The crank of a hand drill turns this bevel wheel, which drives a pinion at 90°. Distances run out along the crank shaft from where the axes cross.

- Pinion: steel, 16 teeth, module 2.25, 20° pressure angle, 1.8 mm addendum, 2.25 mm dedendum. This wheel has 24 teeth. Backlash 0.2 mm, shared equally.
- Crank shaft: 9.96 mm, with a shoulder at 28.95 and a hole for a 4 × 20 mm spring pin at 12. The pin is driven with the wheel in place.
- Frame: a flat face at 6.5, and a bearing face at 29 that takes the wheel's side thrust with 0.05 mm of play. From 11 to 28 the room is 66 mm across.
- Torque: 8.1 N m, both ways.
- Open to dust, oiled by hand.
- 1,000 a year. No bevel generator; teeth are cut with a 2 mm end mill.

Cast iron suits a wheel of this size at 1,000 a year: the sand forms the recessed faces, and bore, thrust face and teeth are machined. It also runs well against a steel pinion with little oil.

The outside is 57 mm. Roots are rounded, to about 1 mm at the small ends, so that the 2 mm mill can cut them. Behind the gaps about 4 mm of iron remains at the rim, measured along the shaft, and more further in.

The pin cannot go in the rear hub, which is only 7 mm long. It crosses a second hub inside the ring of teeth, 20.5 to 22 mm in diameter, with 3 mm of iron beyond the hole. The hole lines up with two tooth gaps, so drill and punch pass between the teeth. The torque puts 810 N on the pin at each side of the shaft.

The rear hub ends at 28.95, on the shaft's shoulder, and bears on the frame.

The part in CadQuery (millimetres):

```python
"""Gear."""

from math import acos, asin, atan, atan2, cos, hypot, pi, radians, sin, tan
import cadquery as cq

FLOAT = 0.05
EDGE, SEAT_EDGE = 0.5, 0.3
JOURNAL_D = 10
GEAR_PIN_D = 4
BLEND = 2.5
BOSS_FROM = 29
POST_FLAT = 6.5
MODULE, PRESSURE_ANGLE, GEAR_TEETH, PINION_TEETH = 2.25, 20, 24, 16
ADDENDUM, DEDENDUM, BACKLASH, FACE, ROOT_R = 0.8 * MODULE, MODULE, 0.2, 6, 1.25  # stub teeth
CONE = MODULE * hypot(GEAR_TEETH, PINION_TEETH) / 2
GEAR_D, GEAR_FRONT, GEAR_FLOOR, GEAR_BACK, GEAR_WEB = 57, 16.5, 21, 25, 22
GEAR_RIM, GEAR_WEB_D, GEAR_RING_D, GEAR_RING_R = 3, 35, 33, 0.6
GEAR_HUB_D, GEAR_FOOT_D, GEAR_HUB_END = 18, 19.5, BOSS_FROM - FLOAT
PIN_HUB_D, PIN_FOOT_D, PIN_HUB_END = 20.5, 22, POST_FLAT + 0.5  # the pinned hub, inside the teeth
GEAR_PIN_Z, GEAR_PIN_ANGLE = 12, 3.5 * 360 / GEAR_TEETH  # in line with two tooth gaps, for drill and punch


def across(z, angle):
    """A place on a shaft's axis whose own Z points across the shaft."""
    return cq.Plane(origin=(0, 0, z), xDir=(0, 0, -1), normal=(cos(radians(angle)), sin(radians(angle)), 0))


def cone_angles(teeth):
    """Root, pitch and tip cone of a bevel wheel."""
    pitch = asin(MODULE * teeth / 2 / CONE)
    return pitch - atan(DEDENDUM / CONE), pitch, pitch + atan(ADDENDUM / CONE)


def root_fillet(flank, r):
    """The root fillet's centre and middle, and the flank from the fillet's end outwards."""
    curve = cq.Edge.makeSpline([cq.Vector(x, y, 0) for x, y in flank])
    root_x = flank[0][0]
    low, high = 0.0, 0.5
    for _ in range(40):
        start = (low + high) / 2
        if curve.positionAt(start).x + r * curve.tangentAt(start).y < root_x + r:
            low = start
        else:
            high = start
    end, tangent = curve.positionAt(start), curve.tangentAt(start)
    centre = (root_x + r, end.y - r * tangent.x)
    angle = (pi + atan2(tangent.x, -tangent.y)) / 2
    middle = (centre[0] + r * cos(angle), centre[1] + r * sin(angle))
    points = [curve.positionAt(start + (1 - start) * i / 12) for i in range(13)]
    return centre, middle, [(p.x, p.y) for p in points]


def tooth_gap(teeth, z):
    """The gap between two spherical involute flanks, cut square to the axis at z."""
    root, pitch, tip = cone_angles(teeth)
    base = asin(sin(pitch) * cos(radians(PRESSURE_ANGLE)))

    def involute(cone):
        return acos(cos(cone) / cos(base)) / sin(base) - acos(tan(base) / tan(cone)) if cone > base else 0

    flank = []
    for i in range(9):
        cone = root + (tip - root) * i / 7
        half = (pi + BACKLASH / MODULE) / 2 / teeth + involute(cone) - involute(pitch)
        flank.append((z * tan(cone) * cos(half), z * tan(cone) * sin(half)))
    root_x = flank[0][0]
    centre, middle, flank = root_fillet(flank, ROOT_R * z / (CONE * cos(root)))
    other = [(x, -y) for x, y in reversed(flank)]
    return (
        cq.Workplane("XY", origin=(0, 0, z))
        .moveTo(root_x, centre[1])
        .threePointArc(middle, flank[0])
        .spline(flank[1:], includeCurrent=True)
        .lineTo(*other[0])
        .spline(other[1:], includeCurrent=True)
        .threePointArc((middle[0], -middle[1]), (root_x, -centre[1]))
        .close()
        .val()
    )


def tooth_gaps(teeth, floor):
    """All gaps: each tapers to the cones' apex, and ends on the disc that backs the teeth."""
    gap = cq.Solid.makeLoft([tooth_gap(teeth, z) for z in (floor / 2, floor)], True)
    return [gap.rotate(cq.Vector(0, 0, 0), cq.Vector(0, 0, 1), (i + 0.5) * 360 / teeth) for i in range(teeth)]


def bevel_front(teeth, d, front):
    """A wheel's outline from its front face, over the toe and the tips, to its rim."""
    _, pitch, tip = cone_angles(teeth)
    toe = (CONE - FACE) / cos(tip - pitch)
    r, z = toe * sin(tip), toe * cos(tip)
    return [(r - (front - z) / tan(pitch), front), (r, z), (d / 2, d / 2 / tan(tip))]


def make_gear_blank():
    rim, web = (GEAR_D / 2 - GEAR_RIM, GEAR_BACK), (GEAR_WEB_D / 2, GEAR_WEB)
    feet, front = [(GEAR_FOOT_D / 2, GEAR_WEB), (PIN_FOOT_D / 2, GEAR_FRONT)], bevel_front(GEAR_TEETH, GEAR_D, GEAR_FRONT)
    blend_radii = [r for r, _ in (*feet, front[0])]
    blank = (
        cq.Workplane("XZ")
        .polyline([
            rim,
            (GEAR_D / 2 - EDGE, GEAR_BACK),
            (GEAR_D / 2, GEAR_BACK - EDGE),
            *reversed(front),
            feet[1],
            (PIN_HUB_D / 2, PIN_HUB_END),
            (JOURNAL_D / 2, PIN_HUB_END),
            (JOURNAL_D / 2, GEAR_HUB_END - SEAT_EDGE),
            (JOURNAL_D / 2 + SEAT_EDGE, GEAR_HUB_END),
            (GEAR_HUB_D / 2, GEAR_HUB_END),
            feet[0],
            web,
        ])
        .tangentArcPoint(rim, relative=False)
        .close()
        .revolve(360, (0, 0, 0), (0, 1, 0))
        .edges("%CIRCLE")
        .filter(lambda e: any(abs(e.radius() - r) < 1e-3 for r in blend_radii))
        .fillet(BLEND)
    )
    ring = (
        cq.Workplane("XZ")
        .moveTo(GEAR_RING_D / 2, GEAR_WEB)
        .circle(GEAR_RING_R)
        .revolve(360, (0, 0, 0), (0, 1, 0))
    )
    return blank.union(ring)


gear = cq.Workplane(obj=make_gear_blank().val().cut(*tooth_gaps(GEAR_TEETH, GEAR_FLOOR)))
pin_hole = (
    cq.Workplane(across(GEAR_PIN_Z, GEAR_PIN_ANGLE))
    .circle(GEAR_PIN_D / 2)
    .extrude(GEAR_WEB_D / 2, both=True)
)

result = gear.cut(pin_hole)
```
